One slider must join rod, ball guide, coil and encoder scale of an actuator that accelerates at 80 m/s², so keep it light. Datum: rod axis at the slider's front face; x toward the motor, y rearward, z toward the floor.

- Rod: Ø6, air-fed from behind by an M3 nipple at x−2.8, z0.
- Guide block: 17×23.5, centre (8,22), face z−1, M2 on 12×8.
- Coil arm, on a shim at z−3: M2 at (7,2.8), (14,7.2); 2 mm dowels at (7,7.2), (14,2.8).
- Glass scale: 34×6×1, outer face x−6.5, centre y18, z0.
- Switch magnet: Ø2×4, y13.3, z−5.5, out to x−8.5.
- Flex clamp: face x14, M1.6 at y35.9/39.5, z−2.4.
- Stops: ring Ø11.2 in front; Ø8 pad at x4, z−2, meeting y37. 280 N each.
- Knock: 30 N sideways, 50 mm ahead.

Room: x−7.5 to 17, z−8.5 to 6.5, less what stands in it: rail, x4.5 to 11.5, from z2.2 to the floor; rib beside the rail, x2.5 to 4.5, from z6 to the floor; encoder foot, up to x−3, from z5 to the floor; coil saddle, from x16.8; coil arm, from x4.5, y0.5 to 23, z−5.5 to −3.2; coil board on it, from x0.5, y10 to 29, from z−5.5 to the cover; flex circuit behind the board, at z−7.2. 300 a year.

Coil, scale and guide must keep their places to each other, so their seats are cut in one set-up in a single aluminium piece, then anodised. Guide and coil seats face opposite ways, so this takes a mill that turns the piece over without unclamping it.

A deck only 2 mm thick lies over the guide block. Beside it a spine carries the scale on a ledge, with the air passage drilled through from the rear. In front of the block a boss takes the rod 8 mm deep, all that fits, as the block begins at y 10.25. The rod stops on a shoulder, with a 0.5 mm air chamber behind it, and an M3 set screw locks it at mid-depth.

In a knock the seat sees 6 x 30 x 54 / (6 x 7.2²) + 30 / (6 x 7.2), about 32 MPa, which 6061 bears easily.

The 2 mm deck alone would meet the rear pad on a narrow strip. A lug on the floor side and a tail on the other widen that face to 8.2 mm. A 3 mm fin reaches back to y 41.2 for the flex clamp.

The part in CadQuery (millimetres):

```python
"""Carriage."""

from math import radians, tan
import cadquery as cq

THICK = 20
LEAD_IN = 0.3
ROD_X, AXIS_Z = 18, THICK / 2
FLOOR_Z = 17
TAP_DRILL = {1.6: 1.25, 2: 1.6, 3: 2.5, 5: 4.2}
M2_CLEAR = 2.2
RAIL_X = 26
BLOCK_W = 17
GUIDE_H = 8
BLOCK_HOLES = (12, 8)
ROD_D = 6
ROD_CHAMFER = 0.5
CARRIAGE_L = 37
BLOCK_X, BLOCK_Y, BLOCK_Z = RAIL_X - ROD_X, 22, FLOOR_Z - GUIDE_H - AXIS_Z
BLOCK_SCREWS = [(BLOCK_X + i * BLOCK_HOLES[0] / 2, BLOCK_Y + j * BLOCK_HOLES[1] / 2) for i in (-1, 1) for j in (-1, 1)]
SHOULDER_X = BLOCK_X - BLOCK_W / 2
LEDGE_X, SCALE_X, BOSS_X, DECK_X = -6.5, -5.5, 4, 16.4
BOSS_L, DECK_L = 9.3, 30
SPINE_Z, DECK_Z = (-7.8, 4.5), BLOCK_Z - 2
LUG_Y, LUG_Z, TAIL_Y, TAIL_Z = 34.7, 1.7, 29.5, -6.5  # lug and tail make the face that meets the rear bumper
FIN_X, FIN_END = (11, 14), 41.2  # the flex circuit is clamped on its outer face
OUTLINE_R, SEAT_R = 2.2, 1.6
ROD_SEAT, ROD_PILOT, CHAMBER_D, CHAMBER_L = 8, 5.8, 4.5, 0.5  # as deep as the boss allows in front of the guide block
SET_SCREW_Y = ROD_SEAT / 2
AIR_X, AIR_END, AIR_THREAD = -2.8, ROD_SEAT, 4
ARM_HOLE_X, ARM_HOLE_Y = (7, 14), (2.8, 7.2)
ARM_SCREWS, ARM_PINS = list(zip(ARM_HOLE_X, ARM_HOLE_Y)), list(zip(ARM_HOLE_X, ARM_HOLE_Y[::-1]))
SCALE_H = 6
FLAG_Y = 13.3
FLAG_Z = -5.5
FLAG_D = 2
FLAG_SEAT = 2
GLUE_GAP = 0.05
NIPPLE_THREAD = 3
FLEX_Z = 7.6
CLAMP_L = 7
CLAMP_THREAD = 3.7
CLAMP_DRILL = 4.3
CLAMP_HOLES = [(-1.8, 0), (1.8, 0)]
X, Y, Z = cq.Vector(1, 0, 0), cq.Vector(0, 1, 0), cq.Vector(0, 0, 1)


def at_height(spots, z):
    return [(x, y, z) for x, y in spots]


def drill(body, points, way, d, depth):
    for p in points:
        body = body.cut(cq.Workplane(cq.Plane(origin=p, normal=way)).circle(d / 2).extrude(depth))
    return body


def sink(body, point, way, d):
    """A 90 degree countersink or lead-in, d across at the face."""
    return body.cut(cq.Workplane(obj=cq.Solid.makeCone(d / 2, d / 2 - 0.5, 0.5, cq.Vector(*point), way)))


def tap_blind(body, points, way, size, thread, drilled):
    body = drill(body, points, way, TAP_DRILL[size], drilled)
    return drill(body, points, way, size, thread)


def slab(x, y, z):
    """A block between two limits on each axis."""
    return cq.Workplane(origin=(x[0], y[0], z[0])).box(x[1] - x[0], y[1] - y[0], z[1] - z[0], centered=False)


def prism(corners, z0, z1):
    """A block through corners (x, y) or (x, y, radius)."""
    body = cq.Workplane("XY", origin=(0, 0, z0)).polyline([c[:2] for c in corners]).close().extrude(z1 - z0)
    for x, y, r in (c for c in corners if len(c) > 2):
        body = body.edges(cq.selectors.NearestToPointSelector((x, y, (z0 + z1) / 2))).fillet(r)
    return body


CARRIAGE_REAR = [(FIN_X[1], FIN_END), (FIN_X[0], FIN_END), (FIN_X[0], CARRIAGE_L, OUTLINE_R), (LEDGE_X, CARRIAGE_L)]
CARRIAGE_OUTLINE = [(LEDGE_X, 0), (DECK_X, 0), (DECK_X, DECK_L), (FIN_X[1], DECK_L, OUTLINE_R), *CARRIAGE_REAR]
BOSS = [(LEDGE_X, 0), (BOSS_X, 0), (BOSS_X, BOSS_L), (SHOULDER_X, BOSS_L, SEAT_R)]
SPINE = [*BOSS, (SHOULDER_X, CARRIAGE_L), (LEDGE_X, CARRIAGE_L)]
ROUND_THE_BLOCK = [(LEDGE_X, 0), (DECK_X, 0), (DECK_X, BOSS_L), BOSS[-1], (SHOULDER_X, LUG_Y, SEAT_R), (FIN_X[1], LUG_Y), *CARRIAGE_REAR]
TAIL = [*BOSS, (SHOULDER_X, TAIL_Y, SEAT_R), (FIN_X[1], TAIL_Y), *CARRIAGE_REAR]
FIN_THREADS = [(FIN_X[1], FIN_END - CLAMP_L / 2 + y, FLEX_Z - AXIS_Z) for y, _ in CLAMP_HOLES]

p = (
    prism(CARRIAGE_OUTLINE, DECK_Z, BLOCK_Z)
    .union(prism(ROUND_THE_BLOCK, BLOCK_Z, LUG_Z))
    .union(prism(TAIL, TAIL_Z, DECK_Z))
    .union(prism(SPINE, *SPINE_Z))
)
# seat and ledge for the scale
p = p.cut(slab((LEDGE_X, SCALE_X), (0, CARRIAGE_L), (-SCALE_H / 2, SPINE_Z[1])))
# block screws, the coil arm's screws and dowels, and the flex clamp's screws
p = drill(p, at_height(BLOCK_SCREWS, DECK_Z), Z, M2_CLEAR, BLOCK_Z - DECK_Z)
p = drill(p, at_height([*ARM_SCREWS, *ARM_PINS], DECK_Z), Z, 2, LUG_Z - DECK_Z)
p = tap_blind(p, FIN_THREADS, -X, 1.6, CLAMP_THREAD, CLAMP_DRILL)
# rod seat with its shoulder and set screw
p = drill(p, [(0, 0, 0)], Y, CHAMBER_D, ROD_SEAT + CHAMBER_L)
p = drill(p, [(0, 0, 0)], Y, ROD_PILOT, ROD_SEAT)
p = drill(p, [(0, 0, 0)], Y, ROD_D, ROD_SEAT - ROD_CHAMFER)
p = sink(p, (0, 0, 0), Y, ROD_D + 2 * LEAD_IN)
p = drill(p, [(0, SET_SCREW_Y, SPINE_Z[0])], Z, 3, -SPINE_Z[0])
# air passage from the nipple to the chamber behind the rod
p = tap_blind(p, [(AIR_X, CARRIAGE_L, 0)], -Y, NIPPLE_THREAD, AIR_THREAD, CARRIAGE_L - AIR_END)
drill_tip = cq.Solid.makeCone(
    TAP_DRILL[3] / 2, 0, TAP_DRILL[3] / 2 * tan(radians(20)), cq.Vector(AIR_X, AIR_END, 0), -Y
)
p = p.cut(cq.Workplane(obj=drill_tip))
p = drill(p, [(LEDGE_X, FLAG_Y, FLAG_Z)], X, FLAG_D + GLUE_GAP, FLAG_SEAT)

result = p
```
